In a track drive, this fixed part carries the sprocket's hub on a hollow spindle and closes the front of the gear drum.

Datum: the sprocket's plane, outward positive, in mm.
- Two taper roller bearings 50 x 80 x 20, with outer faces at -14 and 82; a nut M50 x 1.5, 14 thick, sets them.
- A 30 mm shaft passes through. Its 37.5 mm spline enters from the gear side.
- A seal ring is pressed on a 64 mm seat, from -44 to -36.5.
- Ring gear: 240 outside, joint at -74, eight M10 screws from the front on a 214 circle, two 10 mm dowels.
- Inside, a carrier of 146 diameter reaches -58, behind a thrust washer 42 x 66 x 1.5. Planets sweep 184 diameter from -74.5 and float by 1.
- Track horns sweep in to 111 radius, as far as -44.
- Load: up to 17.5 kN across the axis at the datum. 400 a year.

Spindle and drum front are one piece, so no joint lies where the bending stress is greatest. It is sand-cast in ductile iron and turned all over.

The bore is 39 mm, which lets the 37.5 mm spline through. Outside, the spindle steps from the 50 mm bearing seats to a 60 mm neck, which is the inner bearing's shoulder, and to 64 mm at the root. At the neck's inner end, 17.5 kN x 36.5 mm is 640 N m, or 37 MPa in a 60/39 section. The root has a 2 mm radius. The front wall beside it is bent harder: 17.5 kN x 44 mm is 770 N m, or about 100 MPa in a 13 mm plate held at 156 mm across. Common ductile iron yields at 250 MPa, so the wall holds.

The drum's front is a cone, 200 mm across at -44 and 240 at -58, so that the track's horns pass it. Eight counterbores sink the screw heads into it.

The gear room is 156 mm wide for the carrier, behind a 13 mm front wall. A recess 1 mm deep holds the thrust washer. At the joint, a step of 187 mm and 2 mm deep gives the planets room to float.

CAD program (build123d, mm):

```python
"""Spindle housing."""

import math
from build123d import *

LEAD = 1  # lead-in chamfer
EDGE = 0.5  # broken edge
RELIEF_W = 4
RELIEF_DEPTH = 1.2
HUB_BEARING = (50, 80, 20)
HUB_INNER, HUB_OUTER, SPINDLE_END, SPINDLE_BORE, SPINDLE_NECK_D, SPINDLE_ROOT_D = -14, 82, 97, 39, 60, 64
FACE_SEAL = (67, 95, 25)
FACE_SEAL_Z = -24
DRUM_D, DRUM_NOSE_D, DRUM_FRONT, DRUM_SHOULDER = 240, 200, -44, -58  # the horns pass it by 6.3 when the track has run fully inward
RING_FRONT = -74
DRUM_BOLTS, DRUM_BOLT, DRUM_BOLT_CIRCLE, DRUM_BOLT_SEAT = 8, 10, 214, -65
DRUM_TURN = 180 / DRUM_BOLTS
DOWEL_D = 10
GEAR_ROOM_D = 156
GEAR_FLOOR = -57
PLANET_ROOM_D, PLANET_ROOM_T = 187, 2  # beside the slow planets, which float by 1
THRUST, THRUST_SUNK = (42, 66, 1.5), 1  # ISO 6525
METRIC = {
    8: (1.25, 9, 13, 5.3, 6.8, 16, 1.6),
    10: (1.5, 11, 16, 6.4, 8.4, 20, 2),
    12: (1.75, 13.5, 18, 7.5, 10.8, 24, 2.5),
    14: (2, 15.5, 21, 8.8, 12.8, 28, 2.5),
    16: (2, 17.5, 24, 10, 14.8, 30, 3),
    20: (2.5, 22, 30, 12.5, 18, 37, 3),
}
CLEAR = {d: row[1] for d, row in METRIC.items()}


def polar(radius, degrees, centre=(0, 0)):
    return centre[0] + radius * math.cos(math.radians(degrees)), centre[1] + radius * math.sin(math.radians(degrees))


def bevel(a, b, size=LEAD):
    return a, b, "chamfer", size


def blend(a, b, radius):
    return a, b, "fillet", radius


def outline(corners, plane=Plane.XZ):
    """A closed sketch through plain, bevelled and blended corners; on XZ it is the half section of a round piece."""
    points = [corner[:2] for corner in corners]
    if sum(a[0] * b[1] - b[0] * a[1] for a, b in zip(points, points[1:] + points[:1])) < 0:
        points.reverse()
    with BuildSketch(plane) as sketch:
        Polygon(*points, align=None)
        for a, b, how, size in (corner for corner in corners if len(corner) > 2):
            vertex = min(sketch.vertices(), key=lambda v: math.hypot(v.X - a, v.Y - b))
            chamfer(vertex, size) if how == "chamfer" else fillet(vertex, size)
    return sketch.sketch


def bolt_circle(diameter, count, turn=0):
    return [polar(diameter / 2, turn + 360 * k / count) for k in range(count)]


def drilled(d, depth, z, way):
    """A blind hole with its drill's point, from the face at z along way (1 or -1)."""
    with BuildPart() as hole:
        revolve(outline([(0, z), (d / 2, z), (d / 2, z + way * depth), (0, z + way * (depth + 0.18 * d))]), Axis.Z)
    return hole.part


DRUM_HOLES = bolt_circle(DRUM_BOLT_CIRCLE, DRUM_BOLTS, DRUM_TURN)
DOWEL_HOLES = bolt_circle(DRUM_BOLT_CIRCLE, 2, 2 * DRUM_TURN)
DOWEL_DEPTH = 7
SEAL_FLOOR = FACE_SEAL_Z - FACE_SEAL[2] / 2
SPINDLE_RELIEF_D, SPINDLE_RELIEF_Z = HUB_BEARING[0] - 2 * RELIEF_DEPTH, HUB_OUTER - 2
COUNTERBORE_D, THRUST_SEAT_D = 17.5, THRUST[1] + 0.3

seat, neck, root, relief = HUB_BEARING[0] / 2, SPINDLE_NECK_D / 2, SPINDLE_ROOT_D / 2, SPINDLE_RELIEF_Z
section = [
    bevel(SPINDLE_BORE / 2, SPINDLE_END, EDGE), bevel(seat, SPINDLE_END, RELIEF_DEPTH), (seat, relief + RELIEF_W), (SPINDLE_RELIEF_D / 2, relief + RELIEF_W),
    (SPINDLE_RELIEF_D / 2, relief), (seat, relief), (seat, HUB_INNER), bevel(neck, HUB_INNER),
    blend(neck, SEAL_FLOOR, 1), bevel(root, SEAL_FLOOR, EDGE), blend(root, DRUM_FRONT, 2),
    (DRUM_NOSE_D / 2, DRUM_FRONT), (DRUM_D / 2, DRUM_SHOULDER), (DRUM_D / 2, RING_FRONT), (PLANET_ROOM_D / 2, RING_FRONT), (PLANET_ROOM_D / 2, RING_FRONT + PLANET_ROOM_T),
    bevel(GEAR_ROOM_D / 2, RING_FRONT + PLANET_ROOM_T), blend(GEAR_ROOM_D / 2, GEAR_FLOOR, 3), (THRUST_SEAT_D / 2, GEAR_FLOOR),
    (THRUST_SEAT_D / 2, GEAR_FLOOR + THRUST_SUNK), bevel(SPINDLE_BORE / 2, GEAR_FLOOR + THRUST_SUNK),
]
with BuildPart() as housing:
    revolve(outline(section), Axis.Z)
    with Locations([(x, y, DRUM_FRONT) for x, y in DRUM_HOLES]):
        CounterBoreHole(CLEAR[DRUM_BOLT] / 2, COUNTERBORE_D / 2, DRUM_FRONT - DRUM_BOLT_SEAT)
    with Locations(DOWEL_HOLES):
        add(drilled(DOWEL_D, DOWEL_DEPTH, RING_FRONT, 1), mode=Mode.SUBTRACT)

result = housing.part
```
